In an air-driven gripper this part closes the front of the cylinder, guides the piston rod and seats two nested springs. Datum: the joint between the two housings, rearward positive.

Requirements:
- Sit in a 44 mm seat, 6.1 mm deep, behind the joint and in a 40 mm pilot, 8.7 mm deep, in front of it. The pilot's middle opens into the jaws' slot at 8 mm.
- Guide a 12 mm rod in a wrapped bearing 12 x 14 x 10 and seal it with a 12 x 18 x 4 lip seal. Seal the seat with a 40 x 2 O-ring.
- Springs: outer one 33.8 mm outside and 21.3 mm long when solid; inner one 27.4 mm outside, 22.6 mm inside and 25.2 mm solid. At full stroke their rear seats come to 23.8 and 27.9 mm.
- Stay between -8.8 mm (crosshead) and 11.8 mm (piston's buffer).
- Bear 6.5 bar and 344 N of spring.

Seated at the joint, the outer spring would have only 2.5 mm left before it goes solid. So the springs stand in a well whose floor lies 6.5 mm in front of the joint, which raises that room to 9 mm. The floor is 1.8 mm thick.

The well is 35.3 mm wide and leaves the outer spring 0.75 mm all round to swell. A 22 mm boss in the middle guides the inner spring and houses the lip seal; it ends at 11 mm, clear of the buffer.

The body is 7075-T6, turned, with the well milled out and the surface anodised. Both pilots, the bearing's seat and the seal's groove are cut in one chucking, so the rod runs true to the cylinder. The step between the 44 and 40 mm diameters rests on the front housing and takes the air and spring thrust, about 1.3 kN at most, so no screws are needed.

CAD program (CadQuery, mm):

```python
"""Guide bush."""

import cadquery as cq

LEAD = 0.5  # lead-ins of the large seats
BUSH_D = 44
BUSH_L = 6
PILOT_D = 40
SEAT_FIT = 0.08
SPIGOT_L, WELL_D, WELL_FLOOR, BOSS_D, BOSS_TOP = 8.3, 35.3, -6.5, 22, 11  # the well leaves the outer spring room to swell, at any size within EN 15800 grade 2
BUSH_GROOVE_D, BUSH_GROOVE_W = 40.8, 2.6  # for an O-ring 40 x 2
BEARING_D = 14
BEARING_SEAT = 10.3
THROAT_D, GLAND_D, GLAND_Z, GLAND_W = 12.5, 18, 3.7, 4.6  # for a lip seal 12 x 18 x 4


def half_section(points, plane="XZ"):
    """The outline (radius, height) of a turned piece."""
    return cq.Workplane(plane).polyline(points).close()


spigot, body, land = (PILOT_D - SEAT_FIT) / 2, (BUSH_D - SEAT_FIT) / 2, (BUSH_L - BUSH_GROOVE_W) / 2
bush = (
    half_section([
        (0, -SPIGOT_L), (spigot - LEAD, -SPIGOT_L), (spigot, LEAD - SPIGOT_L), (spigot, 0), (body, 0),
        (body, land), (BUSH_GROOVE_D / 2, land), (BUSH_GROOVE_D / 2, BUSH_L - land), (body, BUSH_L - land),
        (body, BUSH_L - LEAD), (body - LEAD, BUSH_L), (WELL_D / 2, BUSH_L), (WELL_D / 2, WELL_FLOOR),
        (BOSS_D / 2, WELL_FLOOR), (BOSS_D / 2, BOSS_TOP - LEAD), (BOSS_D / 2 - LEAD, BOSS_TOP), (0, BOSS_TOP)])
    .revolve(360, (0, 0, 0), (0, 1, 0))
    .faces("<Z").workplane().hole(BEARING_D, BEARING_SEAT)
    .faces("<Z").edges(cq.selectors.RadiusNthSelector(0)).chamfer(LEAD)
    .faces("<Z").workplane().hole(THROAT_D)
)
gland = cq.Workplane("XY", origin=(0, 0, GLAND_Z)).circle(GLAND_D / 2).extrude(GLAND_W)

result = bush.cut(gland)
```
